Design the head at the foot of a jack's ram. It carries the seal and passes 196 kN from oil at 69.3 MPa into the ram. It runs in a honed 60 mm bore, in a steel cylinder 75 mm outside. The ram above is a tube 47.85 mm outside, with a 34 mm bore 18 mm deep in its lower end; its end face, inside the chamfers, runs from 35 to 46.85 mm. The seal is a 50 x 60 x 7 mm polyurethane U-cup for 80 MPa, with an anti-extrusion heel and its lips facing down. When the ram is home the head stands on the cylinder's flat floor, where oil enters through openings more than 18 mm from the axis. The head also guides the ram's lower end, and must not score the bore. 8,000 are needed a year.

Ductile iron runs well against a honed steel bore and carries the load: the ram's end face bears on it with 196,000 / 762 mm² = 257 MPa. That rules out the soft grade 400-15, which yields at about 250 MPa; I take 600-3, which stands at least 340 MPa. I turn it from continuous-cast bar, with the seal groove and both guide lands in one chucking.

The seal sits in a groove 8 mm wide with a 50 mm root. A 59.9 mm land on each side guides the ram, and the upper one, when centred and without pressure, leaves 0.05 mm a side for the seal to creep into. But the head can lie against one side of the bore, and at 69.3 MPa the cylinder swells by up to 0.05 mm a side, so the gap can reach 0.2 mm. The seal's anti-extrusion heel has to bridge that, and its maker must allow such a gap at this pressure before the seal is ordered. Two 2 mm holes lead oil from below straight to the seal's lips, so they spread at once.

The underside rests on a 28 mm pad, 1 mm proud, which keeps the floor's oil openings clear. On top, a 34.06 mm spigot presses into the ram with 0.06 mm of interference. It is 16 mm long, so it stays clear of the end of its bore and the shoulder carries the thrust.

The part in CadQuery (millimetres):

```python
"""Piston head."""

import cadquery as cq

BORE = 60
RAM_SEAT = 34
HEAD_H, HEAD_FIT, CUP_Z, CUP_D, CUP_H = 24, BORE - 0.1, 8.5, 50, 7  # the piston head has a guide land on each side of its cup seal

# The outline is a list of (diameter, z), z rising
PISTON_HEAD = [
    (27, 0),
    (28, 1),
    (HEAD_FIT - 0.6, 1),
    (HEAD_FIT, 1.3),
    (HEAD_FIT, CUP_Z - 0.7),
    (HEAD_FIT - 1.4, CUP_Z),
    (CUP_D, CUP_Z),
    (CUP_D, CUP_Z + CUP_H + 1),
    (HEAD_FIT, CUP_Z + CUP_H + 1),
    (HEAD_FIT, HEAD_H - 0.5),
    (HEAD_FIT - 1, HEAD_H),
    (RAM_SEAT + 0.06, HEAD_H),
    (RAM_SEAT + 0.06, HEAD_H + 14),
    (RAM_SEAT - 1, HEAD_H + 16),
]
HEAD_PORTS = [(27, 0), (-27, 0)]  # let the oil at the seal's lips

piece = (
    cq.Workplane("XZ")
    .polyline([(0, 0), *[(d / 2, z) for d, z in PISTON_HEAD], (0, HEAD_H + 16)])
    .close()
    .revolve(360, (0, 0, 0), (0, 1, 0))
)

# The ports run from the lower face into the seal's groove
ports = cq.Workplane("XY", origin=(0, 0, 1)).pushPoints(HEAD_PORTS).circle(1).extrude(CUP_Z)

result = piece.cut(ports)
```
